This is the foot of a 1.2 t robot arm that stands on a steel floor frame, indoors; 300 are needed a year. Measured from the turning axis and the floor, M24 bolts stand at (±300, ±372) and (±372, ±300) mm, 20 mm pins at (340, 340) and (−340, −340), and M20 screws for lifting plates at (±372, ±248). The first reducer, 330 mm across with eighteen M16 threads on a 280 mm circle, sits 240 mm up, over an 80 mm cable tube with an 89 mm collar. Its grease drains through an 8 mm way in its underside, 120 mm from the axis and drawn at 210°. From the foot to a clamp above the tube, 1.55 m of cable twists with the arm and needs a loose loop below the reducer, on a 690 mm tray that six M6 screws hold on a 664 mm circle. The leads end at a 196 mm square plate at y = 520, with protected slack behind it. The plate's middle is 130 mm up, and its six M6 screws stand 88 mm above and below that, at x = 0 and ±88. Two earth leads need an M8 thread each, and a 6 mm gauge pin that zeroes the arm goes into the neck at 180°, 228 mm up. A stop lever turns on an M16 screw at (0, 480), 250 mm up, between 32 mm posts at (±107.5, 340.3). The arm tilts the foot with 20 kN m, and a post takes 48 kN.

Leads need a hollow foot, and the tilting moment needs a wide one. Ductile iron, sand-cast, gives both in one piece, and 300 a year pay for the pattern. A bell with a wall of about 16 mm flares from the neck to the foot and leaves room inside for the cable loop.

Four pads stand 10 mm below the foot, so only they are milled to meet the frame. Under the reducer the deck is 30 mm thick, and its M16 screws go in from inside the bell. A drain leads the reducer's old grease through the deck to a plug on the neck. Seen from above it lies at 210°, right under the reducer's way. The way is drilled from the reducer's underside, where its angle reads 150°; a drain at 150° from above would miss it by 120 mm.

The connector box is cast on at the side. Its 40 mm roof gives the stop posts a deep hold. A 24 mm partition parts it from the bell, with a 100 mm hole for the leads' seal and for a fitter's hand. The box has 2° of draft. The reducer's seat is bored to H8, and the floor pins' holes are reamed.

The part in CadQuery (millimetres):

```python
"""Base."""

import math
import cadquery as cq

DRAFT = 1.5
LEAD_IN = 0.5
PITCH = {6: 1, 8: 1.25, 10: 1.5, 16: 2}
TAP_DRILL = {6: 5, 8: 6.8, 10: 8.5, 16: 14}
CLEARANCE = {16: 17.5, 24: 26}
COUNTERBORE = {16: 26}
GREASE_THREAD, GREASE_PITCH, GREASE_WAY = 10, 1, 8  # of the flush taper plugs, and the drilling behind them
ZERO_PIN, ZERO_DEPTH = 6, 10


def polar(r, angle, about=(0, 0)):
    return about[0] + r * math.cos(math.radians(angle)), about[1] + r * math.sin(math.radians(angle))


def bolt_circle(d, count, start=0):
    return [polar(d / 2, start + 360 * k / count) for k in range(count)]


def four(x, y):
    return [(x, y), (-x, y), (-x, -y), (x, -y)]


def radial(r, angle, height):
    """The plane that looks outward from the z axis, at a radius, an angle and a height."""
    x, y = polar(r, angle)
    return cq.Plane((x, y, height), (0, 0, 1), (x, y, 0))


def outline(on, points):
    """Draws a closed outline through points (x, y) on a workplane; a corner (x, y, radius) is rounded."""
    spots = [cq.Vector(p[0], p[1]) for p in points]
    corners = []
    for k, (point, here) in enumerate(zip(points, spots)):
        if len(point) == 2:
            corners.append([here])
            continue
        back = (spots[k - 1] - here).normalized()
        ahead = (spots[(k + 1) % len(spots)] - here).normalized()
        size, half = point[2], back.getAngle(ahead) / 2
        run, crown = size / math.tan(half), size / math.sin(half) - size
        corners.append([here + back * run, here + (back + ahead).normalized() * crown, here + ahead * run])
    on = on.moveTo(corners[-1][-1].x, corners[-1][-1].y)
    for corner in corners:
        on = on.lineTo(corner[0].x, corner[0].y)
        if len(corner) == 3:
            on = on.threePointArc((corner[1].x, corner[1].y), (corner[2].x, corner[2].y))
    return on.close()


def blind(face, spots, *steps):
    """Cutters for like holes in one face: steps are (diameter, depth). Blind holes end in the drill's point."""
    profile, top = [(0, 0)], 0
    for d, depth in steps:
        profile += [(d / 2, -top), (d / 2, -depth)]
        top = depth
    profile.append((0, -top - 0.3 * steps[-1][0]))
    cutter = cq.Workplane("XZ").polyline(profile).close().revolve().val()
    return cq.Workplane(face).pushPoints(spots).eachpoint(lambda loc: cutter.moved(loc), useLocalCoordinates=True)


def tapped(face, spots, size, depth, pitch=None):
    pitch = pitch or PITCH[size]
    core = TAP_DRILL[size] if pitch == PITCH[size] else size - pitch
    return blind(face, spots, (size, depth), (core, depth + 3 * pitch))


def rectangle(x, y, radius):
    return [(*corner, radius) for corner in four(x / 2, y / 2)]


# Reducer 1
CARRIER, CARRIER_BOLTS, CARRIER_COUNT, CARRIER_SCREW = 330, 280, 18, 16
GREASE_R, GREASE_ANGLE = 120, 150  # the radius and the angle, seen on the carrier's face, at which the grease way passes through the carrier
REDUCER_1_Z = 240

FOOT_HALF, FOOT_WAIST, FOOT_RELIEF, FOOT_TOP, PAD_TOP = 420, 356, 10, 34, 38
BASE_TOP, BASE_DECK = 245, 210
FOOT_QUARTER = [(FOOT_WAIST, 130, 150), (FOOT_HALF, 205, 40), (FOOT_HALF, FOOT_HALF, 130), (205, FOOT_HALF, 40), (130, FOOT_WAIST, 150)]
FOOT_PAD = [(414, 222, 10), (414, 414, 124), (222, 414, 10), (222, 335, 10), (335, 222, 10)]
BELL = [(0, 20), (348, 20), (348, FOOT_TOP - 1), (337, FOOT_TOP + 3, 8), (266, 198, 45), (186, 208, 16), (185, BASE_TOP), (0, BASE_TOP)]
BELL_ROOM = [(0, 0), (312, 0), (311, 55, 30), (255, 183, 32), (160, 194, 8), (158, BASE_DECK, 5), (0, BASE_DECK)]
BOX_WIDTH, BOX_FROM, BOX_TO, BOX_TOP, BOX_WALL, BOX_DRAFT = 300, 243, 520, 250, 14, 2
BOX_FLOOR, BOX_DECK, BOX_PARTITION = 16, 40, 24
BOX_MIDDLE, BOX_PAD = (FOOT_RELIEF + BOX_TOP) / 2, 200
BOX_FACE = cq.Plane((0, BOX_TO, BOX_MIDDLE), (1, 0, 0), (0, 1, 0))
BOX_WINDOW, BOX_SPOTS = (150, 150), [*four(88, 88), (0, 88), (0, -88)]
BUNDLE_Z = 115
ENTRY_D = 100
ENTRY_LENGTH = 34
STOP_PIVOT, STOP_SWING = (0, 480), 22.1  # the lever meets a buffer 1.5 degrees past either end of axis 1's range
STOP_LEVER = [(0, 0, 32), (0, -225, 12)]
STOP_BUFFER, STOP_POST_D, STOP_POST_AT = (36, 60, 24), 32, 165  # the sleeve's bore, diameter and height; the post in the base, and its place along the lever, behind the lug's blow
STOP_FLANK = STOP_SWING - math.degrees(math.asin((STOP_LEVER[0][2] - STOP_LEVER[1][2]) / -STOP_LEVER[1][1]))
STOP_REST = polar(STOP_POST_AT, STOP_FLANK - 90, polar(STOP_LEVER[0][2] + STOP_BUFFER[1] / 2, STOP_FLANK, STOP_PIVOT))
STOP_BUFFERS = [(side * STOP_REST[0], STOP_REST[1]) for side in (-1, 1)]
POCKET_SPOTS = four(372, 248)
EARTH_AT, EARTH_BOSS = (-52, 284, 180), [(0, -20), (15, -20), (13, 0, 2), (0, 0)]  # inside the box
DRAIN_Z, NECK_R = 228, 186
DRAIN_ANGLE = 360 - GREASE_ANGLE  # the carrier's face looks down, so its angles run the other way from above
ZERO_ANGLE = 180

# The foot and its pads
foot = (
    FOOT_QUARTER
    + [(-y, x, r) for x, y, r in FOOT_QUARTER]
    + [(-x, -y, r) for x, y, r in FOOT_QUARTER]
    + [(y, -x, r) for x, y, r in FOOT_QUARTER]
)
base = (
    outline(cq.Workplane("XY", origin=(0, 0, FOOT_RELIEF)), foot)
    .extrude(FOOT_TOP - FOOT_RELIEF, taper=DRAFT)
    .faces(">Z")
    .edges()
    .fillet(4)
)
underside = cq.Plane((0, 0, FOOT_RELIEF), (1, 0, 0), (0, 0, -1))
lower_pad = outline(cq.Workplane(underside), FOOT_PAD).extrude(FOOT_RELIEF, taper=DRAFT)
upper_pad = outline(cq.Workplane("XY", origin=(0, 0, FOOT_TOP - 1)), FOOT_PAD).extrude(PAD_TOP - FOOT_TOP + 1, taper=DRAFT)
for k in range(4):
    base = base.union(lower_pad.rotate((0, 0, 0), (0, 0, 1), 90 * k))
    base = base.union(upper_pad.rotate((0, 0, 0), (0, 0, 1), 90 * k))

# The bell and the box, with the corners in which they meet rounded
box_block = outline(
    cq.Workplane("XY", origin=(0, (BOX_FROM + BOX_TO) / 2, FOOT_RELIEF)),
    rectangle(BOX_WIDTH, BOX_TO - BOX_FROM, 14),
).extrude(BOX_TOP - FOOT_RELIEF, taper=BOX_DRAFT)
base = base.union(outline(cq.Workplane("XZ"), BELL).revolve()).union(box_block)
base = (
    base.edges()
    .filter(
        lambda e: e.geomType() not in ("LINE", "CIRCLE")
        and e.Center().z > PAD_TOP + 1
        and e.BoundingBox().zmax < BASE_DECK
    )
    .fillet(6)
)
base = base.union(
    cq.Workplane("XY", origin=(0, BOX_TO - 12, FOOT_RELIEF))
    .box(BOX_PAD, 12, BOX_TOP - FOOT_RELIEF, centered=(True, False, False))
)

# The rooms: the bell, which is open below, and the box
near, far = BOX_FROM + BOX_PARTITION, BOX_TO - BOX_PARTITION
bell_room = outline(cq.Workplane("XZ"), BELL_ROOM).revolve().cut(box_block)
box_room = (
    outline(
        cq.Workplane("XY", origin=(0, (near + far) / 2, FOOT_RELIEF + BOX_FLOOR)),
        rectangle(BOX_WIDTH - 2 * BOX_WALL, far - near, 14),
    )
    .extrude(BOX_TOP - BOX_DECK - FOOT_RELIEF - BOX_FLOOR, taper=BOX_DRAFT)
    .faces("<Z or >Z")
    .edges()
    .fillet(4)
)
earth_boss = outline(cq.Workplane("XY", origin=EARTH_AT), EARTH_BOSS).revolve()
window = (
    cq.Workplane("XY", origin=(0, BOX_TO - 10, BOX_MIDDLE))
    .box(BOX_WINDOW[0], 60, BOX_WINDOW[1])
    .edges("|Y")
    .fillet(15)
)
base = base.cut(bell_room).cut(box_room.cut(earth_boss).union(window))

# The reducer's seat
seat = (
    cq.Workplane("XZ", origin=(0, 0, BASE_TOP))
    .polyline([
        (0, 0),
        (CARRIER / 2 + LEAD_IN, 0),
        (CARRIER / 2, -LEAD_IN),
        (CARRIER / 2, REDUCER_1_Z - BASE_TOP),
        (45, REDUCER_1_Z - BASE_TOP),
        (45, -11),
        (40, -11),
        (40, BASE_DECK - BASE_TOP),
        (0, BASE_DECK - BASE_TOP),
    ])
    .close()
    .revolve()
)
base = base.cut(seat)

# Plain holes
base = (
    base.copyWorkplane(cq.Workplane("XY", origin=(0, 0, BOX_TOP)))
    .pushPoints(STOP_BUFFERS)
    .cskHole(STOP_POST_D, STOP_POST_D + 2 * LEAD_IN, 90, BOX_DECK)
)
base = (
    base.copyWorkplane(cq.Workplane(cq.Plane((0, 0, BASE_DECK), (1, 0, 0), (0, 0, -1))))
    .polarArray(CARRIER_BOLTS / 2, 0, 360, CARRIER_COUNT)
    .cboreHole(CLEARANCE[CARRIER_SCREW], COUNTERBORE[CARRIER_SCREW], 2, REDUCER_1_Z - BASE_DECK)
)
pad_face = cq.Workplane("XY", origin=(0, 0, PAD_TOP))
base = base.copyWorkplane(pad_face).pushPoints(four(300, 372) + four(372, 300)).hole(CLEARANCE[24])  # for M24 floor bolts
base = base.copyWorkplane(pad_face).pushPoints(four(340, 340)[::2] + POCKET_SPOTS).hole(20)
base = (
    base.copyWorkplane(cq.Workplane(cq.Plane((0, BOX_FROM + ENTRY_LENGTH, BUNDLE_Z), (1, 0, 0), (0, 1, 0))))
    .pushPoints([(0, 0)])
    .hole(ENTRY_D, ENTRY_LENGTH)
)

# Tapped and blind holes
box_lid = cq.Plane((0, 0, BOX_TOP), (1, 0, 0), (0, 0, 1))
base = base.cut(tapped(BOX_FACE, BOX_SPOTS, 6, 16))
base = base.cut(tapped(box_lid, [STOP_PIVOT], 16, 26))
base = base.cut(tapped(box_lid, [(100, 460)], 8, 16))  # for the cabinet's bonding lead
base = base.cut(tapped(cq.Plane(EARTH_AT, (1, 0, 0), (0, 1, 0)), [(0, 0)], 8, 16))
base = base.cut(tapped(underside, bolt_circle(664, 6), 6, 12))
base = base.cut(blind(radial(NECK_R, ZERO_ANGLE, 228), [(0, 0)], (ZERO_PIN, ZERO_DEPTH)))

# The grease port: the drilling to the gear room, and the thread of its plug
port = radial(NECK_R, DRAIN_ANGLE, DRAIN_Z)
carrier_face = cq.Plane((0, 0, REDUCER_1_Z), (1, 0, 0), (0, 0, 1))
base = base.cut(blind(carrier_face, [polar(GREASE_R, DRAIN_ANGLE)], (GREASE_WAY, REDUCER_1_Z - DRAIN_Z + 2)))
base = base.cut(blind(port, [(0, 0)], (GREASE_WAY, NECK_R - GREASE_R)))
base = base.cut(tapped(port, [(0, 0)], GREASE_THREAD, 11, GREASE_PITCH))

result = base
```
